The turning centre of a piston spreader drives two studs apart with 5 kN, 12.5 mm each, and is turned either way by a ratchet handle in steps of 15° or less. From the near plate's inner face, with the jack closed, an M24 × 1.5 right-hand stud reaches to 24 mm and an M16 × 1.5 left-hand stud's collar faces it at 31 mm, both being closed stops; the handle's two cheeks, each 2.5 mm thick with a 30 mm hole, stand 5 mm apart about a mid-plane at 14 mm, with a 4.6 mm thick pawl pivoting 27 mm off the axis, whose 1.3 mm horns push with 1 kN. The coupler also carries round a hairpin of 4 × 1.5 mm wire that grips the large stud's 21 mm shank from 3.5 to 5 mm and is pushed toward the near plate with 5.2 kN; make 8,000 a year, for greasy, dusty use.

The length follows from the stops. The body runs from 0.3 mm off the near plate to the far collar, 30.7 mm in all. A 23.7 mm chamber takes the large stud, and the last 7 mm carry the small thread. A relief 24.5 mm across and 2.5 mm wide lets the blind thread run out.

The hubs are 29.7 mm across, with 0.3 mm of play in the punched cheeks. Between the cheeks sits a wheel 4.7 mm thick, with 36 teeth of module 1: 10° a step. Its roots are at 33.5 mm, above the hubs, so the hob runs out freely. Both flanks are alike, for driving either way.

Two 1.6 mm slits take the hairpin's legs and leave bridges 19.5 mm wide. The lip behind them is 3.2 mm thick, to back the legs.

The steel is 42CrMo4, bought hardened and tempered. The coupler is turned, threaded, hobbed and slit. Only the teeth are hardened further, to 50 HRC, so the threads keep their size.

The part in FreeCAD (millimetres):

```python
"""Coupler. The large thread opens at z = 0, the small one at the top."""

from math import acos, cos, pi, radians, sin, tan
import FreeCAD as App
import Part
from FreeCAD import Vector

CLOSED, STROKE = 40, 25  # over the plates' outer faces
SMALL_D, LARGE_D = 16, 24  # M16 x 1.5 left-hand, M24 x 1.5 right-hand
EDGE = 0.5
PLATE_T = 4
GAP = CLOSED - 2 * PLATE_T
COLLAR_T = 1
NUT_L = 7  # the coupler's small thread
LARGE_L = GAP - COLLAR_T - NUT_L  # closed, its tip meets the floor of the coupler's chamber
LARGE_THREAD_L = 6.5
END_GAP = 0.3  # to the near plate
CHAMBER_L = LARGE_L - END_GAP
COUPLER_L = CHAMBER_L + NUT_L
BEARING_D, BEARING_PLAY = 30, 0.3  # the hubs turn in the cheeks' punched holes
HUB_D = BEARING_D - BEARING_PLAY
RELIEF_D, RELIEF_W, MOUTH = 24.5, 2.5, 0.3
MODULE, TEETH, PRESSURE_ANGLE = 1, 36, 20  # alike on both flanks, so the ratchet drives either way
WHEEL_D, WHEEL_T = MODULE * (TEETH + 2), 4.7
HEAD_Y = -2  # the ratchet sits off centre, toward the near plate
WHEEL_Z = GAP / 2 - END_GAP + HEAD_Y
CLIP_T = 1.5
SLIT_W, SLIT_BRIDGE = 1.6, 19.5
SLIT_Z = CHAMBER_L - LARGE_THREAD_L - STROKE / 2 - CLIP_T  # at full opening the end of the large stud's thread meets the hairpin, and the lip before the slits backs it


def turned(points):
    """A body of revolution about Z; points are (radius, z)."""
    outline = Part.makePolygon([Vector(r, 0, z) for r, z in points + points[:1]])
    return Part.Face(outline).revolve(Vector(0, 0, 0), Vector(0, 0, 1), 360)


def polar(radius, angle):
    """The point at that radius and angle."""
    return Vector(radius * cos(angle), radius * sin(angle), 0)


def flank(radius, side, tooth):
    """The point of an involute flank at that radius; tooth 0 is on +x."""
    alpha, pitch_r = radians(PRESSURE_ANGLE), MODULE * TEETH / 2
    roll = acos(min(pitch_r * cos(alpha) / radius, 1))
    angle = pi / 2 / TEETH + tan(alpha) - alpha - tan(roll) + roll
    return polar(radius, 2 * pi * tooth / TEETH + side * angle)


hub, large, small = HUB_D / 2, LARGE_D / 2, SMALL_D / 2
tip_r, root_r = WHEEL_D / 2, WHEEL_D / 2 - 2.25 * MODULE

arcs = []
for tooth in range(TEETH):
    arcs += [
        Part.Arc(flank(root_r, -1, tooth), flank(tip_r - MODULE, -1, tooth), flank(tip_r, -1, tooth)),
        Part.Arc(flank(tip_r, -1, tooth), polar(tip_r, 2 * pi * tooth / TEETH), flank(tip_r, 1, tooth)),
        Part.Arc(flank(tip_r, 1, tooth), flank(tip_r - MODULE, 1, tooth), flank(root_r, 1, tooth)),
        Part.Arc(flank(root_r, 1, tooth), polar(root_r, 2 * pi * (tooth + 0.5) / TEETH), flank(root_r, -1, tooth + 1)),
    ]
wheel = Part.Face(Part.Wire([arc.toShape() for arc in arcs])).extrude(Vector(0, 0, WHEEL_T))
wheel.translate(Vector(0, 0, WHEEL_Z - WHEEL_T / 2))

body = turned([(0, 0), (hub - EDGE, 0), (hub, EDGE), (hub, COUPLER_L - EDGE), (hub - EDGE, COUPLER_L), (0, COUPLER_L)])
bore = turned([(0, 0), (large + MOUTH, 0), (large, MOUTH), (large, CHAMBER_L - RELIEF_W),
               (RELIEF_D / 2, CHAMBER_L - RELIEF_W), (RELIEF_D / 2, CHAMBER_L), (small, CHAMBER_L),
               (small, COUPLER_L - MOUTH), (small + MOUTH, COUPLER_L), (0, COUPLER_L)])
coupler = body.fuse(wheel).cut(bore)
for slit_x in (-WHEEL_D / 2, SLIT_BRIDGE / 2):
    slit = Part.makeBox((WHEEL_D - SLIT_BRIDGE) / 2, WHEEL_D, SLIT_W, Vector(slit_x, -WHEEL_D / 2, SLIT_Z))
    coupler = coupler.cut(slit)

result = coupler.removeSplitter()
Part.show(result)
```
